A stainless control tube of 27.85 mm diameter slides up and down inside a helicopter's hollow rotor shaft and turns with it, and needs a guide at each end of the shaft, 40 a year in all. The shaft is 45 mm outside, and each end is bored to 34.5 mm for a depth of 22 mm; above the top end a lid leaves a recess 38 mm across and 3.2 mm deep. The tube strokes about 2 mm either way 12.5 times a second, and at the lower end of the shaft a crank on the tube comes to rest against the guide, with up to 3.2 kN if the servos push at their peak.

The motion is short, fast sliding on stainless steel, so I choose phosphor bronze, which runs on it without seizing when grease is thin. The bore is turned to 28 mm, 0.15 mm over the tube. Pressing the bush into the shaft closes it by about 0.04 mm, which leaves about 0.11 mm of play, still enough for the tube to slide freely.

The body is 20 mm long, 2 mm short of its seat's depth, and 0.05 mm oversize for a light press. The crank's stop load must not rest on that press, so there is a flange 37.6 mm across and 3 mm thick. On the ring where it bears on the shaft's end, 3.2 kN gives about 27 MPa. The same flange fits the recess at the top, where the lid keeps the bush from working out, so one turned piece serves both ends.

The model, in CadQuery:

```python
"""Rod bush."""

import cadquery as cq

CYCLIC_D = 28
ROD_BUSH_FLANGE = 3
INNER_BORE = 34
LIGHT_PRESS = 0.025

BUSH_SEAT = INNER_BORE + 0.5


def make_rod_bush(edge=0.5):
    r, bore = BUSH_SEAT / 2 + LIGHT_PRESS, CYCLIC_D / 2
    flange = cq.Workplane("XY").circle(18.8).circle(bore).extrude(ROD_BUSH_FLANGE)
    return (
        cq.Workplane("XY")
        .circle(r)
        .circle(bore)
        .extrude(-20)
        .union(flange)
        # every rim but the inside corner under the flange
        .edges("%CIRCLE")
        .filter(lambda e: abs(e.Center().z) > 0.01 or e.radius() > r + 0.01)
        .chamfer(edge)
    )


result = make_rod_bush()
```
